- Carries the glass code disc of a servo motor's encoder on the end of the shaft.
- Datum: the rear bracket's rear face, heights to the rear, in mm.
- Shaft tail: 7.98 across, ending at 8, with an M3 thread 8 deep in its end. A shim of 0.1 to 1 (0.5 nominal) on the tail sets the disc's height.
- Disc: 34 across, 1 thick, hole 12.1. Its front face sits at 8.6, only 0.3 from a fixed slit. Its tracks, at radius 14.5, are centred under a microscope and then glued.
- The detector's board begins 10.8 from the axis, at heights 6 to 7.
- A circuit board lies from 16 to 17.6, with an 11 hole on the axis. The cover's inside is at 24.6.
- With that board live, the hub must be turned to any angle on the tail, held there and locked.
- 4500 rpm; 60,000 a year.

Phasing happens with the board in place, so the hub has to reach through it. A 10 mm neck passes the 11 mm hole and ends at 21 mm. Two flats, 8 mm apart and 3 mm long, start 0.4 mm behind the board and take a spanner. The neck's 6 mm bore lets an M3 socket screw and its key in, to clamp a 1.9 mm web against the shim and the tail's end. Friction locks any angle.

The bore is 8 mm on the 7.98 mm tail, so the disc can run at most 0.01 mm off centre from that fit. A 20 mm flange ends at 8.6 mm and gives the glue a flat seat. It stays 0.8 mm inside the detector's board. The 12 mm nose leaves the disc 0.1 mm of play for centring.

All of this is round except the flats, so it is turned from free-cutting brass bar and milled once.

The model, in OpenSCAD:

```openscad
// Encoder hub. A spanner on the flats of its neck turns it to any angle on the shaft's tail, and holds it while the screw inside is tightened.

$fn = 96;
eps = 0.01;

CLEARANCE_3 = 3.4;
FLANGE_T = 9.5;
FRAME_L = 86.5;
FRAME_REAR = -FLANGE_T - FRAME_L;
BRACKET_T = 4;
BRACKET_REAR = FRAME_REAR - BRACKET_T;
TAIL_END = -108;
DETECTOR_AT = 6;
DETECTOR_T = 1;
CHIP_H = 0.9;
SLIT_T = 0.4;
DISC_GAP = 0.3;
DISC_AT = DETECTOR_AT + DETECTOR_T + CHIP_H + SLIT_T + DISC_GAP;
HUB_FROM = 1;
HUB_D = 13;
HUB_BORE = 8;
HUB_FLANGE_D = 20;
HUB_FLANGE_T = 1.6;
HUB_NOSE_D = 12;
HUB_TO = 10.4;
// it reaches through the main board, for phasing
HUB_NECK_D = 10;
HUB_NECK_TO = 21;
HUB_FLATS = 8;
HUB_FLATS_L = 3;
HUB_SCREW_ROOM_D = 6;
SHIM = [6, 3.1, 0.5];  // DIN 988, chosen from 0.1 to 1 thick to set the disc's gap
HUB_FLOOR = BRACKET_REAR - TAIL_END + SHIM[2];

c = 0.3;
neck = HUB_NECK_D / 2;
room = HUB_SCREW_ROOM_D / 2;

// A closed section in the plane through the axis, from [radius, height] points.
module section() {
    polygon([
        [HUB_BORE / 2 + c, HUB_FROM],
        [HUB_D / 2 - c, HUB_FROM],
        [HUB_D / 2, HUB_FROM + c],
        [HUB_D / 2, DISC_AT - HUB_FLANGE_T],
        [HUB_FLANGE_D / 2, DISC_AT - HUB_FLANGE_T],
        [HUB_FLANGE_D / 2, DISC_AT],
        [HUB_NOSE_D / 2, DISC_AT],
        [HUB_NOSE_D / 2, HUB_TO - c],
        [HUB_NOSE_D / 2 - c, HUB_TO],
        [neck, HUB_TO],
        [neck, HUB_NECK_TO - c],
        [neck - c, HUB_NECK_TO],
        [room, HUB_NECK_TO],
        [room, HUB_TO],
        [CLEARANCE_3 / 2, HUB_TO],
        [CLEARANCE_3 / 2, HUB_FLOOR],
        [HUB_BORE / 2, HUB_FLOOR],
        [HUB_BORE / 2, HUB_FROM + c]
    ]);
}

module hub() {
    difference() {
        rotate_extrude() section();
        for (side = [-1, 1])
            translate([0, side * (HUB_FLATS + neck) / 2, HUB_NECK_TO - HUB_FLATS_L / 2 + eps / 2])
                cube([HUB_NECK_D, neck, HUB_FLATS_L + eps], center = true);
    }
}

hub();
```
